The clamping bolt of a prosthetic socket's alignment joint needs a seat that lets the socket both tilt and shift.

Take z = 0 at the steel boss on which this part lies.
- The boss is 38 mm outside with a 30.1 mm hole. It shifts up to 10 mm in any direction from this part's axis.
- The boss stands in a cup of 58 mm bore, which moves with it. A steel ring round the boss reaches z = −1.
- A ball-faced ring presses from above: 11 mm radius, centred at z = 10.5.
- The M10 bolt through both tilts up to 10° about that centre.
- The bolt pulls 22 kN, permanently. Friction paste is used under the part.
- Damp air.
- 200 a year are needed.

The washer has to bridge a 30 mm hole under 22 kN. Even centred, the bending moment is about 22,000 × (15.05 − 8.6) / π = 45 N m. On a section of 260 mm⁴ in all that gives 45,000 × 3.5 / 260 = 600 MPa. Plain carbon steel would yield, so it is 42CrMo4, turned from bar, hardened and tempered to 32–36 HRC, where it yields at about 900 MPa, then zinc-plated. It must not be harder: under a permanent pull, hydrogen from the plating could then crack it.

The diameter is 37 mm. Shifted by 10 mm it reaches 28.5 mm from the cup's axis and just clears the 29 mm wall. At full shift it still rests on about two fifths of the boss's face, on both sides of the bolt's line.

The spherical seat has the ball ring's 11 mm radius. The washer is 6 mm high round the seat and 3 mm at the rim. Its 14.5 mm hole clears the tilted bolt, whose flank reaches 10.5 × tan 10° + 5.1 = 6.9 mm at the lower face.

The model, in build123d:

```python
"""Wide washer. Hardened, to bridge the hole in the boss wherever the cup has slid."""

from build123d import *

PLATE_TOP = 65
COUPLING = PLATE_TOP + 120
BALL_Z = COUPLING + 43  # centre of the coupling's tilt
BALL_R = 11
EDGE = 0.5  # lead-ins and broken edges
DISC_TOP = COUPLING + 6
SLIDER_THICK = 4
BOSS_TOP = 22.5
WASHER_D, WASHER_HOLE, WASHER_THICK, WASHER_RIM, WASHER_TOP = 37, 14.5, 6, 3, 26
BUSH_Z = DISC_TOP + SLIDER_THICK


def corner(sketch, x, y):
    """The corner of a sketch that lies nearest to a point."""
    return sketch.vertices().sort_by_distance((x, y, 0))[0]


WASHER_Z = BUSH_Z + BOSS_TOP

with BuildPart() as washer:
    with BuildSketch(Plane.XZ) as half:
        Polygon((WASHER_HOLE / 2, 0), (WASHER_D / 2, 0), (WASHER_D / 2, WASHER_RIM), (WASHER_TOP / 2, WASHER_THICK), (WASHER_HOLE / 2, WASHER_THICK), align=None)
        chamfer(corner(half, WASHER_D / 2, 0), EDGE)
        with Locations((0, BALL_Z - WASHER_Z)):
            Circle(BALL_R, mode=Mode.SUBTRACT)
    revolve(axis=Axis.Z)

result = washer.part
```
